An idler gear in a robot's wrist turns on one ball bearing, and this stud holds the bearing's inner ring on an aluminium plate. Heights are from the plate's face. The plate has a 10 mm bore, 5.5 mm deep, with an M5 thread below it. The bearing, 15 × 28 × 7 mm, must sit between 8 and 15 mm, under an 18 mm washer and an M5 screw. The gear begins at 5 mm and turns round the stud with a 24 mm hole; the bearing's inner ring is about 19 mm across its shoulder. Two gears on opposite sides push the idler the same way, 1,310 N together at the peak, in either direction. It is a greased room, closed by a cover. 1,500 studs are made a year.

The bearing overhangs the plate, so tilting is the main concern: 1,310 N at 11.5 mm makes 15 N m. A wide collar, pulled down hard, resists that better than a thin stud screwed in. I make the collar 19 mm across, the most that the inner ring supports and 2.5 mm clear of the turning gear. With about 6.5 kN from the screw it tips over its edge only at 6,500 × 0.009 = 58 N m.

A 9.98 mm spigot, 5 mm long, takes the side force into the plate at about 35 MPa, chamfers taken off, and fixes the centre. Above the collar, 8 mm high, a 14.98 mm journal lets the bearing slide on. The journal ends at 14.8 mm, 0.2 below the bearing's face, so the washer clamps the ring.

One M5 screw through a 5.5 mm hole holds everything. The piece is turned from 42CrMo4.

CAD program (build123d, mm):

```python
"""Idler stud."""

import math
from typing import NamedTuple
from build123d import *

STOCK = 3
LEAD_IN, EDGE = 0.8, 0.5  # chamfers of bored seats and of turned edges
PLAY = 0.04
CLEAR = {3: 3.4, 4: 4.5, 5: 5.5, 6: 6.6, 8: 9, 10: 11, 12: 13.5, 16: 17.5}
DRILL_POINT = 140
FROM_BELOW = (Align.CENTER, Align.CENTER, Align.MIN)


def oblong(x0, x1, y0, y1, r):
    return (x0, y0, r), (x1, y0, r), (x1, y1, r), (x0, y1, r)


CENTRE = ((0, 0),)


class Flat(NamedTuple):
    """A milled oblong, cleared to the height over; with a corner radius it is a pocket."""
    at: Location
    w: float
    h: float
    over: float = 2 * STOCK
    r: float = 0


class Holes(NamedTuple):
    """Like holes below a plane; sink is a counterbore that comes down to the plane from the height over."""
    at: Location
    spots: tuple
    d: float
    depth: float
    size: float = 0
    thread: float = 0
    sink: float = 0
    over: float = 0
    reamed: bool = False
    point: float = DRILL_POINT


class Groove(NamedTuple):
    """A circlip groove in a bore, from the plane upward."""
    at: Location
    bore: float
    d: float
    w: float


class Turned(NamedTuple):
    """Outside and inside as corners (diameter, z) with z rising; grooves and inner recesses as (diameter, from, to)."""
    outside: tuple
    inside: tuple = ()
    grooves: tuple = ()
    recesses: tuple = ()


def stepped(z, *steps, bore=False, edge=EDGE):
    """The corners of a stepped shaft or bore from z on; a step is (diameter, its end). Standing edges are chamfered."""
    way, corners = -1 if bore else 1, []
    for k, (d, end) in enumerate(steps):
        before = min(edge, way * (d - steps[k - 1][0]) / 4) if k else edge
        after = min(edge, way * (d - steps[k + 1][0]) / 4) if k + 1 < len(steps) else edge
        corners += [(d - way * 2 * before, z), (d, z + before)] if before > 0 else [(d, z)]
        corners += [(d, end - after), (d - way * 2 * after, end)] if after > 0 else [(d, end)]
        z = end
    return tuple(corners)


def bored(z, *steps, edge=EDGE):
    return stepped(z, *steps, bore=True, edge=edge)


STUD_COLLAR, STUD_TOP = 8, 14.8
IDLER_STUD = Turned(stepped(-5, (10 - PLAY / 2, 0), (19, STUD_COLLAR), (15 - PLAY / 2, STUD_TOP)), bored(-5, (CLEAR[5], STUD_TOP)))


def rounded_corners(corners):
    """For each corner (x, y, radius) of an outline, the start, middle and end of its arc; a sharp corner is one point."""
    out = []
    for k, (x, y, r) in enumerate(corners):
        p = Vector(x, y)
        a, b = ((Vector(*corners[i % len(corners)][:2]) - p).normalized() for i in (k - 1, k + 1))
        half = math.radians(a.get_angle(b)) / 2
        out.append((p + a * (r / math.tan(half)), p + (a + b).normalized() * (r / math.sin(half) - r), p + b * (r / math.tan(half))) if r else (p,))
    return out


def outline(corners):
    """The face within corners (x, y, radius), looking along +z."""
    if sum(a[0] * b[1] - b[0] * a[1] for a, b in zip(corners, (*corners[1:], corners[0]))) < 0:
        corners = corners[::-1]
    arcs, edges = rounded_corners(corners), []
    for arc, following in zip(arcs, arcs[1:] + arcs[:1]):
        if len(arc) == 3:
            edges.append(Edge.make_three_point_arc(*arc))
        if (following[0] - arc[-1]).length > 1e-6:
            edges.append(Edge.make_line(arc[-1], following[0]))
    return Face(Wire(edges))


def rod(d, z0, z1, at=Location(), spots=CENTRE, mode=Mode.ADD):
    with Locations(*[at * Pos(x, y, min(z0, z1)) for x, y in spots]):
        Cylinder(d / 2, abs(z1 - z0), align=FROM_BELOW, mode=mode)


def revolved(corners, at=Location()):
    """The solid that corners (radius, z, rounding) sweep about the frame's z."""
    return at * Solid.revolve(Plane.XZ * outline(corners), 360, Axis.Z)


def drill_tip(d, point=DRILL_POINT):
    return d / 2 / math.tan(math.radians(point / 2))


def cutters(cut):
    """The solids that a machined feature takes away."""
    if isinstance(cut, Flat):
        return [cut.at * Solid.extrude(outline(oblong(-cut.w / 2, cut.w / 2, -cut.h / 2, cut.h / 2, cut.r)), (0, 0, cut.over))]
    if isinstance(cut, Groove):
        return [cut.at * Solid.make_cylinder(cut.d / 2, cut.w)]
    if isinstance(cut, Holes):
        corners = [(0, cut.over), (cut.sink, cut.over), (cut.sink, 0)] if cut.sink else [(0, 1)]
        top = corners[-1][1]
        corners += [(cut.size, top), (cut.size, -cut.thread), (cut.d, -cut.thread)] if cut.thread else [(cut.d, top)]
        corners += [(cut.d, -cut.depth), (0, -cut.depth - drill_tip(cut.d, cut.point))]
        hole = revolved([(d / 2, z, 0) for d, z in corners])
        return [cut.at * Pos(*spot) * hole for spot in cut.spots]
    if cut.spigot:
        corners = [(cut.spigot - 2 * LEAD_IN, cut.over), (cut.face, cut.over), (cut.face, 0), (cut.spigot, 0), (cut.spigot, cut.over - LEAD_IN)]
    else:
        corners, z = [(0, cut.over), (cut.face, cut.over), (cut.face, 0)] if cut.face else [(0, 0)], 0
        for d, depth in cut.bores:
            corners += [(d, z)] if 0 < corners[-1][0] - d < 4 else [(d + 2 * LEAD_IN, z), (d, z - LEAD_IN)]
            corners.append((d, -depth))
            z = -depth
        corners.append((0, z))
    return [revolved([(d / 2, z, 0) for d, z in corners], cut.at)]


def machine(*cuts):
    """Takes faces and seats from the piece that is being built, one by one, and then all its holes."""
    for cut in cuts:
        if not isinstance(cut, Holes):
            add(cutters(cut), mode=Mode.SUBTRACT, clean=False)
    if holes := [hole for cut in cuts if isinstance(cut, Holes) for hole in cutters(cut)]:
        add(holes, mode=Mode.SUBTRACT, clean=False)


def turn(shape):
    """Revolves a turned shape; a bore that is open at one end only begins or ends on the axis."""
    z0, z1 = shape.outside[0][1], shape.outside[-1][1]
    revolve(Plane.XZ * outline([(0, z0, 0), *[(d / 2, z, 0) for d, z in shape.outside], (0, z1, 0)]), Axis.Z)
    if shape.inside:
        corners = dict.fromkeys([(0, shape.inside[0][1]), *shape.inside, (0, shape.inside[-1][1])])
        revolve(Plane.XZ * outline([(d / 2, z, 0) for d, z in corners]), Axis.Z, mode=Mode.SUBTRACT)
    for d, a, b in shape.grooves:
        revolve(Plane.XZ * outline(oblong(d / 2, d, a, b, 0)), Axis.Z, mode=Mode.SUBTRACT)
    for d, a, b in shape.recesses:
        rod(d, a, b, mode=Mode.SUBTRACT)


def turned_piece(shape, *cuts):
    with BuildPart() as piece:
        turn(shape)
        machine(*cuts)
    return piece.part


result = turned_piece(IDLER_STUD)
```
